You're designing the gear between a small fast pinion and the big output gear of a pad drive. All heights start at the gearbox floor.

It turns on a fixed 3 mm pin. Under it is a boss, 5.9 mm across at its foot, that ends at 3.3 mm; the lid's boss is at 15.2 mm. The fast pinion has 13 teeth of module 0.8, profile shift +0.25, and stands 20.8 mm away, from 8.5 to 15 mm high. Below it, on the same axis, is a 21 mm wheel that ends at 8.5 mm. The output gear has 40 teeth of module 1, shift -0.25, 27 mm away, from 0.5 to 9.2 mm high; its flanks taper by 0.09 mm, thicker at the bottom.

The peak is 2 N m at the output, which means 100 N there and 45 N at the fast pinion. It reverses often, in grease. 100,000 a year.

The output gear starts almost at the floor, below the top of the pin's boss, so my pinion has to reach down round that boss. That shapes the part.

The distances give 14 teeth for the pinion and 39 for the wheel. At 100 N on 8.7 mm of shared width, with a form factor of 0.32, the pinion sees about 36 MPa. So I mould the part in glass-filled nylon, which is stronger than plain acetal. The pinion gets a shift of +0.25, and its flanks taper opposite to the output gear's, so the two bear over the full width.

A recess about 6.4 mm across fits over the boss and still leaves 2.7 mm under the teeth. The wheel sits above the output gear with 0.4 mm between them. It is 5.1 mm wide, on a 2.2 mm web with a 2.2 mm rim, so it cools evenly. Both sets of teeth lie in the same mould half and so run true to each other.

The part in CadQuery (millimetres):

```python
"""Middle gear. The gearbox floor is z = 33."""

import math
import cadquery as cq


def tan(angle):
    return math.tan(math.radians(angle))


def polar(r, angle):
    return cq.Vector(r * math.cos(math.radians(angle)), r * math.sin(math.radians(angle)), 0)


MID_M = 0.8
MID_TEETH = 39
OUT_M = 1
OUT_PINION = 14
SHIFT, BACKLASH, ROOT_ROUND = 0.25, 0.08, 0.38   # profile shift of the pinions; thinning of each tooth; its root fillet in modules
TOOTH_DRAFT = 0.045                          # at each face of the last stage; pinion and wheel taper opposite ways, and bear all across
WORM_Z = 39
LOW_Z, MID_Z, TOP_GEAR_Z = 33.5, 42.6, 48    # underside of the last stage's teeth, of the middle wheel, top of the clusters
WHEEL_W = 5
WHEEL_Z = WORM_Z - WHEEL_W / 2               # where the bores of both clusters begin, 0.2 above their bosses
PIN_R = 1.5
PIN_BOSS_R = 2.9
GEAR_BORE_R = PIN_R + 0.06


def turned(points):
    """Revolves a section of (r, z) points about z."""
    return cq.Workplane("XZ").polyline(points).close().revolve(360, (0, 0, 0), (0, 1, 0))


def teeth(module, count, shift, z, grow=0):
    """The outline of an involute gear of 20 degrees, with a tooth on +x, grown all round."""
    pitch, corner = module * count / 2, ROOT_ROUND * module - grow
    base, tip, root = pitch * math.cos(math.radians(20)), pitch + module * (1 + shift) + grow, pitch - module * (1.25 - shift) + grow

    def involute(r):
        pressure = math.acos(min(base / r, 1))
        return math.tan(pressure) - pressure

    def half(r):
        return math.degrees((module * (math.pi / 2 + 2 * shift * tan(20)) - BACKLASH) / (2 * pitch) + grow / base + involute(pitch) - involute(r))

    foot, step = max(base, root + corner), 360 / count
    toe = half(foot) + math.degrees(corner / root)
    tooth = []
    for side in (-1, 1):
        tooth.append(cq.Edge.makeThreePointArc(*[polar(r, side * half(r)) for r in (foot, (foot + tip) / 2, tip)]))
        if foot > root + corner:
            tooth.append(cq.Edge.makeLine(polar(root + corner, side * half(foot)), polar(foot, side * half(foot))))
        tooth.append(cq.Edge.makeTangentArc(polar(root + corner, side * half(foot)), polar(-1, side * half(foot)), polar(root, side * toe)))
    tooth.append(cq.Edge.makeLine(polar(tip, -half(tip)), polar(tip, half(tip))))
    tooth.append(cq.Edge.makeLine(polar(root, toe), polar(root, step - toe)))
    edges = [edge.rotate(cq.Vector(0, 0, 0), cq.Vector(0, 0, 1), k * step) for k in range(count) for edge in tooth]
    return cq.Wire.assembleEdges(edges).translate(cq.Vector(0, 0, z))


def relief(inner, outer, face, floor):
    """The core between a wheel's hub and its rim."""
    return turned([(inner, face), (outer, face), (outer - 0.2, floor), (inner + 0.2, floor)])


pinion = cq.Workplane(obj=cq.Solid.makeLoft([
    teeth(OUT_M, OUT_PINION, SHIFT, LOW_Z, -TOOTH_DRAFT),
    teeth(OUT_M, OUT_PINION, SHIFT, MID_Z, TOOTH_DRAFT),
], True))
wheel = (
    cq.Workplane("XY")
    .add(teeth(MID_M, MID_TEETH, -SHIFT, MID_Z))
    .toPending()
    .extrude(TOP_GEAR_Z - 0.3 - MID_Z)
)
hub = cq.Workplane("XY", origin=(0, 0, MID_Z)).circle(3).extrude(TOP_GEAR_Z - MID_Z)

# over the case's boss; the rim under the teeth keeps 1.2 times their depth
boss_r = PIN_BOSS_R + 0.3
lead_in = 0.3
bore = turned([
    (0, LOW_Z),
    (boss_r + (WHEEL_Z - LOW_Z) * tan(1), LOW_Z),
    (boss_r, WHEEL_Z),
    (GEAR_BORE_R + lead_in, WHEEL_Z),
    (GEAR_BORE_R, WHEEL_Z + lead_in),
    (GEAR_BORE_R, TOP_GEAR_Z),
    (0, TOP_GEAR_Z),
])

result = (
    pinion
    .union(wheel)
    .union(hub)
    .cut(relief(3, 12.2, TOP_GEAR_Z, MID_Z + 2.2))
    .cut(bore)
)
```
